Design the rotating spindle at the base of a small robot arm. Heights are measured down from the seat of the shoulder structure on top, which centres with a 27.96 mm spigot, 2 mm long, and has holes for six M3 screws on a 36 mm circle at 55°, 90°, 125° and opposite. Two bearings, 40 × 50 × 6 mm, start 8 mm down; with the spacer between them their inner rings stack to 16.95 mm. The fixed housing's top face is 6 mm down and has a 47 mm opening. From below, a drive disc clamps the inner rings. It has a 13.96 mm spigot, 2 mm long, four M3 screws on a 30 mm circle at 45°, and a 4 mm dowel on the same circle at 90°. The drive stalls at 10.6 N m, and the arm can put 21 N m of tilt on the part. It turns ±90°. We need five a year.

Everything that matters here is concentric, so the part is turned from 6061, then drilled and tapped. It is anodised with the fits masked.

The journal is 40.01 mm, a light press in the inner rings. It is 16.7 mm long against a stack of 16.95 mm, so the rings stand proud and the drive disc clamps them, not the journal's end. Above it a 43 mm land shoulders the upper ring and passes through the 47 mm opening. The top flange is 48 mm across and 5.5 mm thick, and runs 0.5 mm above the housing.

A 28 mm bore takes the upper spigot and lightens the part. It stops at a floor 11.7 mm thick, deep enough for blind M3 threads from below. The 14 mm bore through the floor centres the disc.

Even if the screws slipped, the dowel would carry 10.6 / 0.015 = 707 N. Over its 5.5 mm in the floor that is 32 MPa, which 6061 takes easily.

The model, in CadQuery:

```python
"""Turntable. Z runs up from the bench; the seat of the shoulder structure is at Z = 380."""

import math
import cadquery as cq

LEAD_IN = 0.3
BEARING_FIT = 0.01  # a k5 seat under an inner ring, a K7 bore round an outer one
PITCH = {3: 0.5}

FOOT_T = 8
COLUMN_H = 357
COLUMN_TOP = FOOT_T + COLUMN_H
HEAD_T = 9
HEAD_LIP = 2
HEAD_TOP = COLUMN_TOP + HEAD_T
SPINDLE_D, BASE_BEARING_W = 40, 6
SPACER = 5
INNER_LAND = 43
BASE_NIP = 0.3
BEARING_A_Z = HEAD_TOP - HEAD_LIP - BASE_BEARING_W
BEARING_B_Z = BEARING_A_Z - SPACER - BASE_BEARING_W
SPINDLE_END = BEARING_B_Z + BASE_NIP
TABLE_D = 48
TABLE_TOP = HEAD_TOP + 6
TABLE_T = 5.5
TABLE_BORE = 28
TABLE_FLOOR = 12
DISC_PILOT = 14
DISC_CIRCLE = 30
DOWEL_D = 4
DISC_DOWEL_DEPTH = 5.5


def turned(profile):
    """Revolves (radius, z) corners about z."""
    return cq.Workplane("XZ").polyline(profile).close().revolve(360, (0, 0, 0), (0, 1, 0))


def tapped(m, depth):
    """A blind tapped hole that runs from its mouth toward -z, with room under the tap."""
    r, core = m / 2, (m - PITCH[m]) / 2
    drilled = depth + 3 * PITCH[m]
    tip = drilled + core * math.tan(math.radians(31))
    return turned([(0, 0), (r, 0), (r, -depth), (core, -depth), (core, -drilled), (0, -tip)])


def reamed(d, depth):
    """A blind reamed hole with a lead-in, with room under the reamer."""
    r, drilled = d / 2, depth + 1
    tip = drilled + r * math.tan(math.radians(31))
    return turned([(0, 0), (r + LEAD_IN, 0), (r, -LEAD_IN), (r, -drilled), (0, -tip)])


def placed(points, tool):
    """Copies of a tool at the points of a workplane."""
    return points.eachpoint(lambda loc: tool.val().moved(loc), useLocalCoordinates=True)


SPINDLE_R = (SPINDLE_D + BEARING_FIT) / 2
TABLE_PROFILE = [
    (SPINDLE_R - LEAD_IN, SPINDLE_END),
    (SPINDLE_R, SPINDLE_END + LEAD_IN),
    (SPINDLE_R, BEARING_A_Z + BASE_BEARING_W),
    (INNER_LAND / 2, BEARING_A_Z + BASE_BEARING_W),
    (INNER_LAND / 2, TABLE_TOP - TABLE_T),
    (TABLE_D / 2 - LEAD_IN, TABLE_TOP - TABLE_T),
    (TABLE_D / 2, TABLE_TOP - TABLE_T + LEAD_IN),
    (TABLE_D / 2, TABLE_TOP - LEAD_IN),
    (TABLE_D / 2 - LEAD_IN, TABLE_TOP),
]
TABLE_HOLLOW = [
    (TABLE_BORE / 2 + LEAD_IN, TABLE_TOP),
    (TABLE_BORE / 2, TABLE_TOP - LEAD_IN),
    (TABLE_BORE / 2, BEARING_B_Z + TABLE_FLOOR),
    (DISC_PILOT / 2, BEARING_B_Z + TABLE_FLOOR),
    (DISC_PILOT / 2, SPINDLE_END + LEAD_IN),
    (DISC_PILOT / 2 + LEAD_IN, SPINDLE_END),
]

table = turned(TABLE_PROFILE + TABLE_HOLLOW)

# the end of the spindle, seen from below: its y is -Y
spindle_end = cq.Plane(origin=(0, 0, SPINDLE_END), xDir=(1, 0, 0), normal=(0, 0, -1))
disc_screws = cq.Workplane(spindle_end).polarArray(DISC_CIRCLE / 2, 45, 360, 4)
disc_dowel_hole = cq.Workplane(spindle_end).pushPoints([(0, -DISC_CIRCLE / 2)])
table = table.cut(placed(disc_screws, tapped(3, 8)))
table = table.cut(placed(disc_dowel_hole, reamed(DOWEL_D - 0.02, DISC_DOWEL_DEPTH)))

for half in (0, 180):
    yoke_screws = cq.Workplane("XY", origin=(0, 0, TABLE_TOP)).polarArray(18, 55 + half, 70, 3)
    table = table.cut(placed(yoke_screws, tapped(3, 6)))

result = table
```
